- Holds the idle end of a robot vacuum's brush, and keeps dirt off a cam there.
- Datum: the brush's axis, and the outer face of the housing's 2.4 mm side plate; inward is positive.
- A fixed 3 mm steel pin runs from −5.6 to 10.4. It carries the brush's bearing, centred at 8.3.
- Cam: 18.8 mm across, turns on the pin, its back at 0.5.
- The brush's end, 24 mm across, turns from 8.4 inward.
- The brush, with the cap on it, comes up from below 7 mm further out, then slides inward onto its drive and brings the cap into the side plate. There the cap must not turn. A removable guard then closes the way out, 15 mm below the axis, and has a stop at −5.7.
- Load: 15 N on the bearing when the brush jams. Hair, grit, damp.
- 50,000 a year.

The pin sets the material. A jam puts 15 N on it, about 11 mm from the middle of its seat, and pressed 6 mm deep it loads the bore with some 10 MPa. PA6 carries that easily and is tough enough for a press fit, in a bore of 2.95 mm.

In the side plate I use an arch: a 24 mm round top on straight legs that stand on the guard. It slides in endways from outside, can't turn, and needs no screw. Its slot is open below and lets cup and brush through too, so once the guard is off the whole brush slides 7 mm outward, off its drive, and drops out.

Inward, the arch carries a cup, 20.6 mm inside with a 1.7 mm wall. The cam has 0.9 mm round it. The cup ends 0.5 mm short of the turning brush, which leaves hair only a narrow way in.

Outward, a 7 mm boss lengthens the pin's seat. It ends 0.1 mm from the guard's stop, and so keeps the brush from sliding endways off its drive.

The model, in build123d:

```python
"""Roller end cap. The x axis is the brush's axis and points inward, z points up; the side plate's outer face lies at x = -86.4."""

from build123d import *

DRAFT = 0.6
ROLLER_D = 40
CORE_D = 24
CORE = (-76, 84)
ROLLER_Z = ROLLER_D / 2
TUNNEL = (-84, 85.4)
TUNNEL_RIM = 5
CAP_END = -92
CAM_R = 8
CAM_BACK = -85.9


def disc(d, *centres):
    with BuildSketch() as outline:
        with Locations(*(centres or [(0, 0)])):
            Circle(d / 2)
    return outline.sketch


def tile(w, h, *centres, r=0, turn=0):
    """Rectangles w by h about their centres, with corners of radius r."""
    with BuildSketch() as outline:
        with Locations(*(centres or [(0, 0)])):
            if 2 * r >= min(w, h):
                SlotOverall(max(w, h), min(w, h), rotation=turn + 90 * (h > w))
            elif r:
                RectangleRounded(w, h, r, rotation=turn)
            else:
                Rectangle(w, h, rotation=turn)
    return outline.sketch


def rect(x0, x1, y0, y1, r=0):
    return tile(abs(x1 - x0), abs(y1 - y0), ((x0 + x1) / 2, (y0 + y1) / 2), r=r)


ALONG_X = Plane.YZ                                            # outline in (y, z), extruded along x
ALONG_Y = Plane((0, 0, 0), x_dir=(1, 0, 0), z_dir=(0, -1, 0))  # outline in (x, z), extruded toward -y


def prism(outline, start, end, draft=DRAFT, along="z"):
    """The outline, true to size at start and narrowing by the draft toward end. Along x it lies in (y, z), along y in (x, z)."""
    plane, sign = {"x": (ALONG_X, 1), "y": (ALONG_Y, -1), "z": (Plane.XY, 1)}[along]
    foot, solids = plane.offset(sign * start), []
    way = plane.z_dir * sign * (end - start)
    for face in outline.faces():
        solid = Solid.extrude(foot * face, way)
        if draft:
            sides = [f for f in solid.faces() if abs(f.normal_at().dot(plane.z_dir)) < 0.5]
            solid = solid.draft(sides, Plane(foot.origin, z_dir=way), draft)
        solids.append(solid)
    return Part(solids)


def pad(outline, start, end, draft=DRAFT, along="z"):
    add(prism(outline, start, end, draft, along).solids())


def pocket(outline, start, end, draft=DRAFT, along="z"):
    add(prism(outline, start, end, draft, along).solids(), mode=Mode.SUBTRACT)


def plate(outline, start, end, along="z"):
    """A pad without draft: thin, or of a bought part."""
    pad(outline, start, end, 0, along)


def pierce(outline, start, end, along="z"):
    """A pocket without draft: through a wall, a pin hole or a seat."""
    pocket(outline, start, end, 0, along)


def cap_outline(grow=0):
    """The end cap's arch, about the roller's axis: it stands on the guard."""
    r = CORE_D / 2 + grow
    return disc(2 * r) + rect(-r, r, TUNNEL_RIM - ROLLER_Z - grow, 0)


floor = CAM_BACK - 0.1
with BuildPart() as cap:
    plate(cap_outline(), TUNNEL[0] - 2.4, TUNNEL[0] - 0.2, "x")
    plate(disc(CORE_D), floor - 2, TUNNEL[0] - 2.4, "x")
    pad(disc(CORE_D), TUNNEL[0] - 0.2, CORE[0] - 2.5, along="x")
    pad(disc(7), floor - 2, CAP_END, along="x")
    pocket(disc(2 * CAM_R + 4.6), CORE[0] - 2.5, floor, along="x")
    pierce(disc(2.95), CAP_END, floor, "x")

result = cap.part
```
